A bearing is wanted between a plastic wheel and a fixed stainless axle. It runs under water with no grease, at less than 60 rpm.

Take the end face of the wheel's hub as datum:
- The hub is bored 14.0 mm, 6 mm deep, and is 19 mm across at its end.
- The axle is 10 mm.
- The next part, a fixed boss or a screw's flange, faces the hub 1.9 mm away. The wheel must keep some end play and must not rub its hub on that face.

Each wheel has one bearing at each end of its hub, and the same piece must serve both. Worst load: 160 N, standing, on one bearing. Sand gets in. Eight per robot, 160,000 a year, fitted with a hand press.

Acetal slides on stainless steel with water alone and hardly swells, so a plain moulded bush does the job. A ball bearing would need a seal against the sand.

The bore is 10.4 mm as moulded. Pressing in closes it slightly, and what remains lets water and fine grit through. Its straight part is about 6.7 mm long: 160 N / (10 × 6.7 mm) = 2.4 MPa, a light load for acetal.

The outside is 14.08 mm, a press of 0.08 mm in the hub, with a tapered lead of 1 mm to start it straight. The body is 5.6 mm long, so the flange seats before the end touches bottom.

The flange is 19 mm across, like the hub, and 1.5 mm thick. It takes the side rubbing and leaves 0.4 mm of play. The mould parts at the flange, with the bore on a core pin.

The model, in FreeCAD:

```python
"""Wheel bush."""

import FreeCAD as App
import Part
from FreeCAD import Vector

HUB_R = 9.5
BUSH_D, BUSH_L, BUSH_FLANGE, BUSH_PRESS = 14, 6, 1.5, 0.08
AXLE_D = 10


def turned(points):
    """A body of revolution from (radius, height) corners."""
    corners = [Vector(r, 0, z) for r, z in points]
    face = Part.Face(Part.makePolygon([*corners, corners[0]]))
    return face.revolve(Vector(0, 0, 0), Vector(0, 0, 1), 360)


def make_wheel_bush():
    """Pressed in to its flange; on the axle, the fixed boss or the screw's flange that it faces keeps it from working out."""
    bore, r, end = AXLE_D / 2 + 0.2, (BUSH_D + BUSH_PRESS) / 2, BUSH_L - 0.4
    return turned([(bore + 0.4, -BUSH_FLANGE), (HUB_R, -BUSH_FLANGE), (HUB_R, 0), (r, 0), (r, end - 1), (r - 0.3, end), (bore, end), (bore, 0.4 - BUSH_FLANGE)])


result = make_wheel_bush()
Part.show(result)
```
